- Front skin of a laboratory instrument's control header, worked with wet gloves and wiped down daily. No liquid may get behind it. 200 a year.
- It is stuck to a painted steel face 607 wide, flat from 3.3 to 94.6 above its lower edge.
- Positions from mid-width and that lower edge:
  - three displays at x = 59, 147.5 and 242, height 58.5, each behind a clear pane of 44 × 23 that is bonded to the skin's back;
  - two 3 mm lamps at (103, 67) and (283, 67), behind panes 8 across;
  - nine keys at 21 pitch about the displays' x, height 27. The switch caps are 10 across, end level with the steel face and travel 0.3. The steel is open by 18 round each.
- Operators must find the keys by touch.

A separate button would need a gap, and a gap lets liquid in. So the keys are part of one closed polycarbonate film, 0.254 mm thick, which is printed and then embossed warm over a plate.

Each key is a dome 12 mm across and 0.5 mm high with sloping sides. A finger can feel it, and it leaves a flat ring 3 mm wide inside the 18 mm opening, which bends when the key is pressed. The dome's underside stands 0.5 mm off the switch cap, so differences in height between switches don't hold a key down. The finger moves 0.5 + 0.3 = 0.8 mm.

Displays and lamps need clear openings, which are routed after embossing. The 40 × 19 mm windows leave 2 mm of film all round for bonding each pane, and the 3 mm lamp holes leave 2.5 mm. The outline is 602 × 88 mm, inside the flat part of the face, with 4 mm corners that are less apt to peel.

The part in OpenSCAD (millimetres):

```openscad
// Overlay.

$fn = 96;
eps = 0.01;

HEADER_H = 97.5;

// the film is polycarbonate of 0.010 inch
OVERLAY_W = 602;
OVERLAY_H = 88;
OVERLAY_T = 0.254;
OVERLAY_R = 4;

DISPLAY_X = [59, 147.5, 242];
DISPLAY_V = 58.5;
DISPLAYS = [for (x = DISPLAY_X) [x, DISPLAY_V]];
VIEW = [40, 19];
VIEW_R = 1.2;

// the keys are embossed in the closed film
KEY_D = 12;
KEY_PITCH = 21;
KEY_V = 27;
EMBOSS = 0.5;
EMBOSS_SLOPE = 1.5;
KEYS = [for (x = DISPLAY_X, k = [-1, 0, 1]) [x + k * KEY_PITCH, KEY_V]];

LAMP_D = 3;
LAMPS = [[103, 67], [283, 67]];

module rounded_rectangle(size, r) {
    offset(r = r)
        square([size[0] - 2 * r, size[1] - 2 * r], center = true);
}

module overlay_outline() {
    difference() {
        translate([0, HEADER_H / 2])
            rounded_rectangle([OVERLAY_W, OVERLAY_H], OVERLAY_R);
        for (p = DISPLAYS)
            translate(p)
                rounded_rectangle(VIEW, VIEW_R);
        for (p = LAMPS)
            translate(p)
                circle(d = LAMP_D);
    }
}

// each dome has a short straight skirt below z = 0
module key_domes() {
    for (p = KEYS)
        translate(p)
            rotate_extrude()
                polygon([
                    [0, -eps],
                    [KEY_D / 2, -eps],
                    [KEY_D / 2, 0],
                    [KEY_D / 2 - EMBOSS_SLOPE, EMBOSS],
                    [0, EMBOSS]
                ]);
}

difference() {
    union() {
        linear_extrude(height = OVERLAY_T)
            overlay_outline();
        translate([0, 0, OVERLAY_T])
            key_domes();
    }
    key_domes();
}
```
